At the top of a hand-pumped workshop press, two parallel beams pass the cylinder's push to two uprights; this is one beam, and 400 are needed a year. Measured from mid-span, the uprights offer flat faces from 559 to 623 mm on either side against the beam's back, and the cylinder's 336 mm flange bears on the underside with its centre anywhere from 405 mm left to 319 mm right, with up to 333.5 kN upwards near the middle. Rollers that carry the cylinder's weight run along the top on a level track reaching 42 mm out from the back, their rims hanging behind it, and a 16 mm pulley bolt crosses the beam 538 mm either side of mid-span, 202 mm above the underside.

Bending at mid-span rules: 333.5 kN over 1,182 mm between the uprights' centres gives 98.6 kNm. A channel 305 mm deep with 78 mm flanges, 14 mm thick throughout, has a section modulus of 466,000 mm³ and so sees about 211 MPa. S355 leaves a factor of 1.7 and welds well.

A channel also suits the neighbours. Its flat back lies against the uprights, its lower flange takes the cylinder and its upper flange is the rollers' track.

It is sawn to 1,256 mm, 5 mm past each upright, which leaves a corner for a fillet weld. The only other work is two 16.5 mm holes, drilled in a jig. They sit near the supports, where bending is small.

CAD program (FreeCAD, mm):

```python
"""Head channel, drawn lying on its back: X runs along it from mid-span, Y up from mid-height (the underside is at -152.5), Z out from the back.

POST_Z, HEAD_Z and PULLEY_Z are heights above the workshop floor.
"""

import FreeCAD as App
import Part
from FreeCAD import Vector

POST_Z = 208
POST_L = 1977
BEAM_H, BEAM_FLANGE, BEAM_T, BEAM_L = 305, 78, 14, 1256
HEAD_Z = POST_Z + POST_L - BEAM_H
PULLEY_X, PULLEY_Z = 538, 2082
Z = Vector(0, 0, 1)
SIDES = (-1, 1)


def hole(at, along, d, depth):
    return Part.makeCylinder(d / 2, depth, Vector(*at), along)


HEAD_HOLES = [hole((s * PULLEY_X, PULLEY_Z - HEAD_Z - BEAM_H / 2, 0), Z, 16.5, BEAM_T + 2) for s in SIDES]


def channel(width, flange, wall, start, length):
    bar = Part.makeBox(length, width, flange, Vector(start, -width / 2, 0))
    inside = Part.makeBox(length, width - 2 * wall, flange, Vector(start, wall - width / 2, wall))
    return bar.cut(inside)


head = channel(BEAM_H, BEAM_FLANGE, BEAM_T, -BEAM_L / 2, BEAM_L)
head = head.cut(HEAD_HOLES)

result = head
Part.show(result)
```
